Half the rotors of a quadcopter turn clockwise seen from above, and each has two folding blades; 600 of this hand are needed a year. The blade swings on an upright 4 mm shoulder screw 15 mm from the shaft, between two 9 mm washers in a hub that leaves 3 mm between them, and its tip must sweep a circle of 346 mm. At 6,500 rpm a pair lifts 21 N with 140 mm of pitch, outdoors, and the blades must balance and come out alike.

Twist, camber and repeatable mass call for a mould, and a blade 158 mm long from its pivot needs only a small one. PA6-GF30 gives the stiffness.

The chord grows from 14 mm at the root to 43 mm at 40 mm from the pivot, then narrows to 17 mm at the tip. Beyond 40 mm the slope follows 140 mm of pitch; towards the root it fades to nothing. Thickness falls from 3 to 1.4 mm, with edges of 0.8 mm, so the mass stays near 12 g.

At full speed the blade pulls about 440 N (12 g at 80 mm from the shaft and 681 rad/s). Beside the 4.2 mm hole that is 440 / (9.8 x 3) = 15 MPa. The tip rises 3 mm and the sections are cambered, so the pull acts some 2.3 mm up: 440 N then gives about 1.0 N m against the lift's bending of some 1.2 N m at the pivot. A low boss thickens the root from 8 to 17 mm out.

The model, in build123d:

```python
"""Clockwise blade."""

import functools
import math
from build123d import *

PROP_D = 346
PROP_PITCH = 140
BLADE_PIVOT = 15
BLADE_ROOT_W, BLADE_ROOT_T, BLADE_NECK, BLADE_WIDEST, BLADE_CHORD, BLADE_TIP_T = 14, 3, 9, 40, (43, 17), 1.4
BLADE_LAND, BLADE_CAMBER, BLADE_CONING = 0.8, 0.03, 3
BLADE_SCREW = (4, 8, 4, 6, 3)
BLADE_BOSS = (8, 17, 9, 0.5)  # from, to, width, height
BLADE_L = PROP_D / 2 - BLADE_PIVOT
ADD = Mode.ADD
CUT = Mode.SUBTRACT


def outline(points):
    """A sketch through corners (x, y), or (x, y, radius) where the corner is rounded."""
    corners = []
    for a, p, b in zip([points[-1], *points], points, [*points[1:], points[0]]):
        at = Vector(*p[:2])
        u, w = (Vector(*a[:2]) - at).normalized(), (Vector(*b[:2]) - at).normalized()
        half, r = math.radians(u.get_angle(w)) / 2, sum(p[2:])
        corners.append([at + u * (r / math.tan(half)), at + (u + w).normalized() * (r / math.sin(half) - r), at + w * (r / math.tan(half))] if r else [at])
    with BuildSketch() as sketch:
        with BuildLine():
            for corner, following in zip(corners, [*corners[1:], corners[0]]):
                if len(corner) == 3:
                    ThreePointArc(*corner)
                if (following[0] - corner[-1]).length > 1e-6:
                    Line(corner[-1], following[0])
        make_face()
    return sketch.sketch


def rect(width, height, at=(0, 0), r=0):
    return outline([(at[0] + i * width / 2, at[1] + j * height / 2, r) for i, j in ((1, -1), (1, 1), (-1, 1), (-1, -1))])


def prism(sketch, start, end, axis="z", mode=ADD):
    """Extrudes a sketch between two places along an axis; it is drawn in (x, y), (x, z) or (y, z)."""
    low, high = sorted((start, end))
    plane = {"x": Plane.YZ.offset(low), "y": Plane.XZ.offset(-high), "z": Plane.XY.offset(low)}[axis]
    extrude(plane * sketch, high - low, dir=plane.z_dir, mode=mode)


def rods(d, start, end, spots=((0, 0),), axis="z", mode=ADD):
    with BuildSketch() as sketch:
        with Locations(*spots):
            Circle(d / 2)
    prism(sketch.sketch, start, end, axis, mode)


def holes(d, start, end, spots=((0, 0),), axis="z"):
    rods(d, start, end, spots, axis, CUT)


def blade_rows():
    """Two runs of stations, root to widest and widest to tip: x, half the chord, slope, thickness, land, camber, rise."""
    def row(x, chord, share):
        thick = BLADE_ROOT_T + (BLADE_TIP_T - BLADE_ROOT_T) * (x - BLADE_NECK) / (BLADE_L - BLADE_NECK)
        slope = share * PROP_PITCH / (2 * math.pi * (x + BLADE_PIVOT))
        return x, chord / 2, slope, thick, BLADE_ROOT_T + (BLADE_LAND - BLADE_ROOT_T) * min(1.5 * share, 1), share * BLADE_CAMBER * chord, BLADE_CONING * (x - BLADE_NECK) / (BLADE_L - BLADE_NECK)
    root = [row(BLADE_NECK + (BLADE_WIDEST - BLADE_NECK) * k / 4, BLADE_ROOT_W + (BLADE_CHORD[0] - BLADE_ROOT_W) * wide, share) for k, (wide, share) in enumerate(((0, 0), (0.17, 0.17), (0.55, 0.5), (0.92, 0.83), (1, 1)))]
    return root, [row(BLADE_WIDEST + (BLADE_L - BLADE_WIDEST) * k / 5, BLADE_CHORD[0] + (BLADE_CHORD[1] - BLADE_CHORD[0]) * k / 5, 1) for k in range(6)]


def blade_line(row, face):
    """Points across a station, on its upper face (1), its lower face (-1) or its mean line (0). The leading edge is at +y."""
    x, half, slope, thick, land, camber, rise = row
    return [Vector(x, u * half, rise + u * half * slope + camber * (1 - u * u) + face * (land + (thick - land) * (1 - u * u) * (1 + 0.3 * u)) / 2) for u in (-1, -0.5, 0, 0.5, 1)]


@functools.cache
def make_anticlockwise_blade():
    """About its pivot, along +x."""
    with BuildPart() as part:
        prism(outline([(-BLADE_ROOT_W / 2, -BLADE_ROOT_W / 2, BLADE_ROOT_W / 2), (BLADE_NECK, -BLADE_ROOT_W / 2), (BLADE_NECK, BLADE_ROOT_W / 2), (-BLADE_ROOT_W / 2, BLADE_ROOT_W / 2, BLADE_ROOT_W / 2)]), -BLADE_ROOT_T / 2, BLADE_ROOT_T / 2)
        for run in blade_rows():
            sections = []
            for row in run:
                upper, lower = blade_line(row, 1), blade_line(row, -1)
                sections.append(Face(Wire([Edge.make_spline(upper, parameters=range(5)), Edge.make_line(upper[-1], lower[-1]), Edge.make_spline(lower[::-1], parameters=range(5)), Edge.make_line(lower[0], upper[0])])))
            loft(sections)
        start, end, width, high = BLADE_BOSS
        prism(rect(end - start, width, ((start + end) / 2, 0), width / 3), 0.5, BLADE_ROOT_T / 2 + high)
        holes(BLADE_SCREW[0] + 0.2, -BLADE_ROOT_T, BLADE_ROOT_T)
    return part.part


shape = make_anticlockwise_blade()
plane = Plane.XZ

with BuildPart() as part:
    add(shape)
    mirror(about=plane, mode=Mode.REPLACE)

result = part.part
```
